- One design closes both ends of a 36 kV outdoor insulator and carries the live metalwork there: a contact and guide hook at the top, a hinge at the bottom.
- Datum: the axis and end face of the insulator's glass-epoxy rod, 31.8 mm in diameter.
- The metalwork seats on a flat face 3 mm beyond the rod's end, facing away from the rod. An M10 bolt passes 74 mm from the axis.
- At the top a hood straddles the part, with its sides 37.4 mm apart. At the bottom the hinge has a recess 36.8 mm wide that stops 91.5 mm from the axis. Neither may turn on its bolt.
- Silicone 55 mm across is moulded over the rod joint and reaches 32 mm back from the rod's end.
- A 200 N pull can act 165 mm from the bolt, in any direction.
- Weather: -40 to 45 °C, rain and ice.
- Two per insulator, 40,000 a year.

An arm and a sleeve in one drop forging do the whole job, and 40,000 a year pays for the dies. The steel is S355, galvanised.

The arm is 36 × 8 mm. Its sides key both the hood and the hinge, and its 90 mm length stops 1.5 mm short of the recess's end. The weakest section is at the 11 mm bolt hole, where about 24 mm of width is left: 200 N × 165 mm / (24 × 8² / 6) = 129 MPa, which S355 carries easily. The seat is the arm's widest face, and the 5 degrees of draft narrow the arm away from it.

The sleeve is crimped on the rod. Its bore is blind, 32 mm across and 29 mm deep, and the rod's end stops against its floor. A longer sleeve would use up the 3 mm of silicone that closes over its mouth. The outside is machined to a parallel 41 mm for the last 21 mm, so that the crimping dies bear evenly. That land starts where the arm's root fillet ends.

CAD program (CadQuery, mm):

```python
"""End fitting, as it sits at the insulator's top.

The origin is on the rod's axis in the seat face, 3 mm beyond the rod's end.
+Z points away from the rod, and the arm points to -X.
CORE_L is the rod's length, and ARM_Z the seat's distance from the rod's middle.
"""

import cadquery as cq

CORE_L = 532
SLEEVE_D = 48
END_SLEEVE_L = 32
SLEEVE_BORE, SLEEVE_FLARE = 32, 1  # slides over the ground rod before it is crimped
BARREL_D = 41
END_BARREL_L = 21
DRAFT, FORGED_FILLET, FORGED_EDGE = 5, 3, 2
ARM_Z, ARM_L, ARM_T, ARM_BOLT = 269, 90, 8, 74
ARM_W, ARM_CORNER = 36, 5
BOLT_HOLE = 11


def barrel_cut(length):
    """What is cut from the sleeve's lower end: the draft outside, and the flare of its mouth."""
    mouth = cq.Workplane("XY", origin=(0, 0, -END_SLEEVE_L))
    draft = mouth.circle(SLEEVE_D / 2).circle(BARREL_D / 2).extrude(length)
    flare = cq.Solid.makeCone(
        SLEEVE_BORE / 2 + SLEEVE_FLARE,
        SLEEVE_BORE / 2,
        SLEEVE_FLARE,
        pnt=cq.Vector(0, 0, -END_SLEEVE_L),
    )
    return draft, cq.Workplane(obj=flare)


def make_end_fitting():
    outline = (
        cq.Sketch()
        .push([(-ARM_L / 2, 0)])
        .rect(ARM_L, ARM_W)
        .reset()
        .vertices("<X")
        .fillet(ARM_CORNER)
    )
    arm = cq.Workplane("XY").placeSketch(outline).extrude(-ARM_T, taper=DRAFT)
    sleeve = cq.Workplane("XY").circle(SLEEVE_D / 2).extrude(-END_SLEEVE_L, taper=DRAFT)
    fitting = (
        arm.union(sleeve)
        .edges(cq.selectors.NearestToPointSelector((-SLEEVE_D / 2, 0, -ARM_T)))
        .fillet(FORGED_FILLET)
        .edges("<Z")
        .fillet(FORGED_EDGE)
    )

    bore = (
        cq.Workplane("XY", origin=(0, 0, CORE_L / 2 - ARM_Z))
        .circle(SLEEVE_BORE / 2)
        .extrude(-END_SLEEVE_L)
    )
    draft, flare = barrel_cut(END_BARREL_L)
    bolt_hole = (
        cq.Workplane("XY")
        .center(-ARM_BOLT, 0)
        .circle(BOLT_HOLE / 2)
        .extrude(ARM_T, both=True)
    )
    return fitting.cut(bore).cut(draft).cut(flare).cut(bolt_hole)


result = make_end_fitting()
```
